The camera on our drone's gimbal has a motor on its left and needs a free pivot on its right, through which its leads can leave. The camera's shell comes in two halves that close round the part.

Datum is the inner face of the shell's side wall, measured outward. The wall is 1.1 mm thick, with a 4.97 mm hole. Its inner face has to keep the part from pulling out; behind that the shell is open. A ball bearing of 5 × 8 × 2.5 mm sits from 2.3 to 4.8 mm and is fixed with retaining compound. A rubber cable sleeve, 3.04 mm outside, is pressed in from the outer end to protect the leads.

The camera weighs 12 g, so the load is small, but any wobble shows in the picture. 50,000 a year.

Wobble decides this one. The bearing's seat and the length that the shell holds should come out of one clamping, so I turn the sleeve from brass bar, which cuts cleanly and doesn't rust.

The outside is 4.97 mm: a close fit in the shell's hole, and 0.03 mm under the bearing's bore, a film that the retaining compound fills. The bore is 3 mm, so the rubber sleeve grips by 0.04 mm. That leaves a wall of almost 1 mm, plenty for a 12 g camera.

A flange of 7.5 × 1 mm lies against the wall's inner face, so once the halves are screwed together the sleeve can't be pulled out. Nothing behind the flange keeps it from being pushed in, though, and a moulded hole can come out a few hundredths wide, which would show as wobble. So the sleeve is bedded in a little epoxy, in the hole and under the flange, as the halves close, and that sets before the bearing goes on.

The shank is 5.3 mm long and so stands 0.5 mm beyond the bearing. That leaves room for a 0.3 mm chamfer, which leads the bearing on, without losing any of its seat.

The model, in CadQuery:

```python
"""Pivot sleeve. The camera's right pivot, hollow for its lead."""

import cadquery as cq

SLEEVE_D = 4.97
SLEEVE_BORE = 3
SLEEVE_FLANGE = (7.5, 1)
SLEEVE_L = 5.3
SLEEVE_CHAMFER = 0.3

flange, thick = SLEEVE_FLANGE

result = (
    cq.Workplane("XY")
    .circle(SLEEVE_D / 2)
    .extrude(SLEEVE_L)
    .faces(">Z")
    .edges()
    .chamfer(SLEEVE_CHAMFER)
    .union(cq.Workplane("XY").circle(flange / 2).extrude(-thick))
    .cut(cq.Workplane("XY", origin=(0, 0, -thick)).circle(SLEEVE_BORE / 2).extrude(thick + SLEEVE_L))
)
```
